A food bin's lid is drawn shut and held by a hook that a small servo (2 N·m) turns through 45°. Measured from the servo's axis, x sideways and y up, the lid brings a Ø14 roller down to (0, 29), but on a stiff seal it may stop 5 mm higher and must still be caught. The servo's spindle is Ø8 with a flat 3 mm from its centre; the hook passes a slot 8 wide, from x −45 to 21, in the bin's rim at y 11 to 13. For a flat battery, a key turns a finger 26 mm long about (40, −30), its Ø8 tip resting at (20, −47) and sweeping up in a quarter turn, and this must throw the hook open. The seal pushes up with 124 N, a thief's pull on the lid adds up to 440 N here, and rain can get in. Each robot has one: 100 a year.

The hook must hold 564 N without power, so its jaw is a straight edge square to the line from axis to roller. Shut, the roller pulls directly away from the axis and can't turn it.

The same edge is the cam. It lies 36.1 mm from the axis, 0.1 above the roller. A roller 5 mm high meets it when the hook is still 31° open, 17.6 mm along the jaw, which is why the jaw reaches 19 mm. I estimate 1.3 N·m to draw the seal down.

The neck is 9.9 mm wide and stands 14 mm beside the pull: 564 N gives 121 MPa of bending and 14 of tension, about two thirds of the yield of 304. At 4 mm thick it passes the slot with room on both sides. A tail 8 mm wide reaches 38 mm from the axis, down towards the key's finger, which lifts it. The hole has a flat for the spindle. The shape is flat throughout, so it is cut by laser and tumbled.

The model, in build123d:

```python
"""Latch claw."""

import math
from functools import cache
from build123d import *

LATCH_Z = 480
CLAW_T = 4
CLAW_REACH = 19
TAIL_L = 34
TAIL_ANGLE = -50
FINGER_W = 8
STRIKER_Z = 509
ROLLER = (8, 14, 6)
SERVO_SHAFT_D = 8
SERVO_FLAT = 3


def ring(r, count, start=0):
    return [(r * math.cos(a), r * math.sin(a)) for a in (math.radians(start + 360 * k / count) for k in range(count))]


def outline(corners):
    """A face through corners (x, y); a third number is that corner's radius."""
    with BuildSketch() as sketch:
        Polygon(*[c[:2] for c in corners], align=None)
        for x, y, r in (c for c in corners if len(c) > 2):
            fillet(sketch.vertices().sort_by_distance((x, y, 0))[0], r)
    face = sketch.face()
    return face if face.normal_at().Z > 0 else -face


def flatted_hole():
    """For the servo's spindle."""
    with BuildSketch() as hole:
        Circle(SERVO_SHAFT_D / 2 + 0.125)
        with Locations((0, SERVO_FLAT + 1.125)):
            Rectangle(SERVO_SHAFT_D, 2, mode=Mode.SUBTRACT)
    return hole.face()


@cache
def make_latch_claw():
    """Its straight jaw is a cam: it takes a roller that stands 5 high, and draws it down to dead centre. Against 124 N of seal that asks 1.3 N m. The key's finger lifts its tail."""
    pin, jaw = STRIKER_Z - LATCH_Z, ROLLER[1] / 2 + 0.1
    with BuildPart() as part:
        with BuildSketch():
            add(outline([(9, -9, 8), (9, 7, 6), (-jaw - 2, pin - 11, 3), (-jaw - 2, pin + jaw, 3), (CLAW_REACH, pin + jaw, 1), (CLAW_REACH, pin + jaw + 3, 1), (0, pin + 15, 6), (-19, pin + 15, 8), (-19, 5, 12), (-9, -9, 8)]))
            with Locations(ring(TAIL_L / 2, 1, TAIL_ANGLE)[0]):
                SlotCenterToCenter(TAIL_L, FINGER_W, rotation=TAIL_ANGLE)
            add(flatted_hole(), mode=Mode.SUBTRACT)
        extrude(amount=CLAW_T)
    return part.part


result = make_latch_claw()
```
